The cast base of a palletizing robot is open underneath, and a loose turn of its cable harness lies in there. Close the opening, so that the harness can't sag onto the floor plate, but let out water that runs down the cables.

Seen from below, with the robot's turning axis as datum, the casting's rim is a ring 676 mm across with a wall of 15 mm. A cable tunnel, 410 mm wide, runs from it to x −388. The rim face has M6 threads at radius 330.5 mm, at 0°, 72°, 108°, 252° and 288°, and two more at x −380.5, y ±130. The floor plate lies 12 mm below the rim face. Nothing but a few kilograms of cable rests on it. Fitters handle it bare-handed. 1,500 a year.

A cover that carries a few kilograms can be flat sheet: galvanised steel, 1.9 mm, laser cut. It stays wet at times, which the zinc is there for.

The outline is a disc of 678 mm joined to a rectangle 402 mm wide that ends at x −387, so it bears on the rim all round and stops short of the tunnel's end face. Seven holes of 7 mm take the M6 screws, with room for the casting's tolerance. Below the sheet 10.1 mm remain to the floor plate, enough for a 6 mm screw head.

Five weep holes of 10 mm let the water out, one in the middle and four near the rim at radius 305 mm. The edges of the outline and of the weep holes are broken by 0.3 mm on both sides, for the fitters' hands.

The part in FreeCAD (millimetres):

```python
"""Bottom plate."""

import math
from math import cos, radians, sin

import FreeCAD as App
import Part
from FreeCAD import Vector

SHEET_BREAK = 0.3
DRUM_R = 338
DRUM_WALL = 15
TUNNEL_X = -388
TUNNEL_HALF = 202
WEEP_HOLE, WEEP_R = 10, 305  # the bottom plate lets out what runs down the harness
SHEET = 1.9


def polar(r, angle):
    return r * cos(radians(angle)), r * sin(radians(angle))


def around(r, angles, z=0):
    return [Vector(*polar(r, a), z) for a in angles]


def evenly(count, first=0):
    return [first + 360 * k / count for k in range(count)]


BOTTOM_SCREWS = around(DRUM_R - DRUM_WALL / 2, (0, 72, 108, 252, 288)) + [Vector(TUNNEL_X + DRUM_WALL / 2, y, 0) for y in (-130, 130)]
WEEP_HOLES = [Vector(), *around(WEEP_R, evenly(4, 45))]


def bottom_plate_face():
    r = DRUM_R + 1
    left = TUNNEL_X + 1
    half = TUNNEL_HALF - 1
    corner = 6
    meet = -math.sqrt(r**2 - half**2)  # where the tunnel's sides run into the round
    mid = corner * (1 - cos(radians(45)))

    points = [
        Vector(meet, half, 0),
        Vector(left + corner, half, 0),
        Vector(left, half - corner, 0),
        Vector(left, -half + corner, 0),
        Vector(left + corner, -half, 0),
        Vector(meet, -half, 0),
    ]
    curves = [
        Part.Arc(points[5], Vector(r, 0, 0), points[0]),
        Part.LineSegment(points[0], points[1]),
        Part.Arc(points[1], Vector(left + mid, half - mid, 0), points[2]),
        Part.LineSegment(points[2], points[3]),
        Part.Arc(points[3], Vector(left + mid, -half + mid, 0), points[4]),
        Part.LineSegment(points[4], points[5]),
    ]
    return Part.Face(Part.Wire([curve.toShape() for curve in curves]))


plate = bottom_plate_face().extrude(Vector(0, 0, SHEET))
rims = [edge for edge in plate.Edges if edge.BoundBox.ZLength < SHEET / 2]
plate = plate.makeChamfer(SHEET_BREAK, rims)

holes = [Part.makeCylinder(3.5, SHEET + 2, p - Vector(0, 0, 1)) for p in BOTTOM_SCREWS]
holes += [Part.makeCylinder(WEEP_HOLE / 2, SHEET + 2, p - Vector(0, 0, 1)) for p in WEEP_HOLES]
plate = plate.cut(holes)

weep_edges = [
    edge for edge in plate.Edges
    if isinstance(edge.Curve, Part.Circle) and math.isclose(edge.Curve.Radius, WEEP_HOLE / 2)
]
plate = plate.makeChamfer(SHEET_BREAK, weep_edges)

result = plate
Part.show(result)
```
